- Four fingers squeeze this lever to pull a rod that closes a claw.
- Datum: its pivot, a 4 mm shoulder rivet across a handle channel 14.2 mm wide.
- Rod pin: 4 mm shoulder rivet, 16.5 mm ahead and 19 mm below. The rod's eye is 1.4 mm thick and 7.1 mm high, and the rod leaves forwards.
- Open stop: a handle face 22 mm ahead, 30 to 33 mm below.
- Swing: 45 degrees back in use. At 52 degrees it must land on the handle's inner roof, which slopes from 17.7 mm above the pivot (23 mm behind) to 8.1 mm above (21.5 mm ahead).
- Loads: 60 N from the hand, 80 mm below the pivot; 252 N from the rod.
- Outdoors, wet.
- 50,000 pieces a year.

The lever is a U section in PA6-GF30, 13.4 mm wide, with side walls of about 3 mm. The closed, rounded front faces the fingers. One slide cores the channel from behind, and both rivet holes lie along the mould's pull.

It reaches 117 mm from the pivot, so the hand's middle at 80 mm has lever on both sides of it, and the end hooks forward.

Through the head runs a slot for the rod's eye. It narrows to 3 mm at the pin, so that the rivet is held close to the eye on both sides and bends less under the 252 N.

Two faces act as stops. A shoulder in front meets the handle when open. A flat on the heel is laid out by turning the roof's line back through 52 degrees, so that it lands flat and not on a corner.

The channel's inside corners are sharp; that is a weak spot to watch.

The part in FreeCAD (millimetres):

```python
"""Lever. x runs forwards, z up; the origin lies 19 mm below the pivot, level with the rod pin."""

import FreeCAD as App
import Part
from FreeCAD import Vector
from math import radians, sin, tan

DRAFT, WALL = 0.6, 3  # of the mouldings
RIVET_HOLE = 4.2
LEVER_W = 13.4
STOP_X = 22  # the handle's face, on which the open lever rests
ROOF_REAR, ROOF_FRONT = Vector(-23, 0, 36.7), Vector(STOP_X - 0.5, 0, 27.1)  # of the handle's channel
LEVER_STOP = 52
PIVOT_Z, ROD_PIN_X = 19, 16.5
PIVOT = Vector(0, 0, PIVOT_Z)
SWING = App.Placement(Vector(), App.Rotation(Vector(0, -1, 0), LEVER_STOP), PIVOT)
HEEL = [SWING.multVec(ROOF_REAR + (ROOF_FRONT - ROOF_REAR).normalize() * along)
        for along in (12, 21)]  # the flat that a hard squeeze lays on the roof
LEVER_OUTLINE = [
    (STOP_X, 6, 8), (STOP_X, -15, 3), (15.5, -19, 6), (14.5, -48, 70), (3, -78, 18), (7.5, -92.5, 4), (-1.5, -100.5, 5),
    (-9.5, -88, 18), (-2.5, -55, 150), (1.5, -15, 150), (0.5, 12.5, 4), (-17, 15, 2.6), *[(p.x, p.z, 2.6) for p in HEEL], (4, 26, 8)]
LEVER_CHANNEL = [(-40, -98), (-2, -95), (3.5, -91), (0, -77), (11.3, -47), (12.5, -18), (17, -13.5), (18, -9), (-40, -7)]
LEVER_SLOT = [(-40, -12), (17, -10), (17.5, -6.5), (30, -5.5), (30, 30), (-40, 30)]  # through the head
EYE_GAP, SLOT_DRAFT = 3, 1.5  # the slot is narrowest at the rod's eye, to keep its rivet from bending


def prism(points, direction):
    return Part.Face(Part.makePolygon([*points, points[0]])).extrude(direction)


def wedge(width, at, draft):
    """A drafted slab across y: so wide at x = at, and wider rearward for a positive draft."""
    reach = 50
    near, far = (width / 2 + way * reach * tan(radians(draft)) for way in (-1, 1))
    corners = [(at + reach, -near), (at + reach, near), (at - reach, far), (at - reach, -far)]
    return prism([Vector(x, y, -2 * reach) for x, y in corners], Vector(0, 0, 4 * reach))


def tapered_hollow(outline, slab):
    """A core with this side view, as thick as the slab."""
    return prism([Vector(x, -LEVER_W, z) for x, z in outline], Vector(0, 2 * LEVER_W, 0)).common(slab)


def lever_hollow():
    channel = tapered_hollow(LEVER_CHANNEL, wedge(LEVER_W - 2 * WALL, 0, DRAFT))
    return channel.fuse(tapered_hollow(LEVER_SLOT, wedge(EYE_GAP, ROD_PIN_X, SLOT_DRAFT)))


def lever_side(y, inset):
    """The rounded side view as a wire at this y, drawn in all round by the inset."""
    corners = [Vector(x, y, z) for x, z, _ in LEVER_OUTLINE]
    arcs = []
    for i, (_, _, radius) in enumerate(LEVER_OUTLINE):
        corner = corners[i]
        back = (corners[i - 1] - corner).normalize()
        ahead = (corners[(i + 1) % len(corners)] - corner).normalize()
        between = (back + ahead).normalize()
        half_angle = back.getAngle(ahead) / 2
        centre = corner + between * (radius / sin(half_angle))
        tangent = radius / tan(half_angle)
        convex = back.cross(ahead).y < 0  # the outline runs clockwise, seen with x to the right and z up
        scale = 1 - inset / radius if convex else 1 + inset / radius
        points = (corner + back * tangent, centre - between * radius, corner + ahead * tangent)
        arcs.append([centre + (p - centre) * scale for p in points])
    edges = []
    for i, arc in enumerate(arcs):
        edges.append(Part.Arc(*arc).toShape())
        edges.append(Part.LineSegment(arc[2], arcs[(i + 1) % len(arcs)][0]).toShape())
    return Part.Wire(edges)


hollow = lever_hollow()

rivet_holes = [
    Part.makeCylinder(RIVET_HOLE / 2, 2 * LEVER_W, Vector(x, -LEVER_W, z), Vector(0, 1, 0))
    for x, z in [(0, PIVOT_Z), (ROD_PIN_X, 0)]
]

half = Part.makeLoft(
    [lever_side(0, 0), lever_side(-LEVER_W / 2, LEVER_W / 2 * tan(radians(1)))], True, True)
flank = min(half.Faces, key=lambda face: face.CenterOfMass.y)
half = half.makeFillet(2.3, flank.Edges)

lever = half.fuse(half.mirror(Vector(0, 0, 0), Vector(0, 1, 0))).cut(hollow)
for rivet_hole in rivet_holes:
    lever = lever.cut(rivet_hole)

result = lever.removeSplitter()
Part.show(result)
```
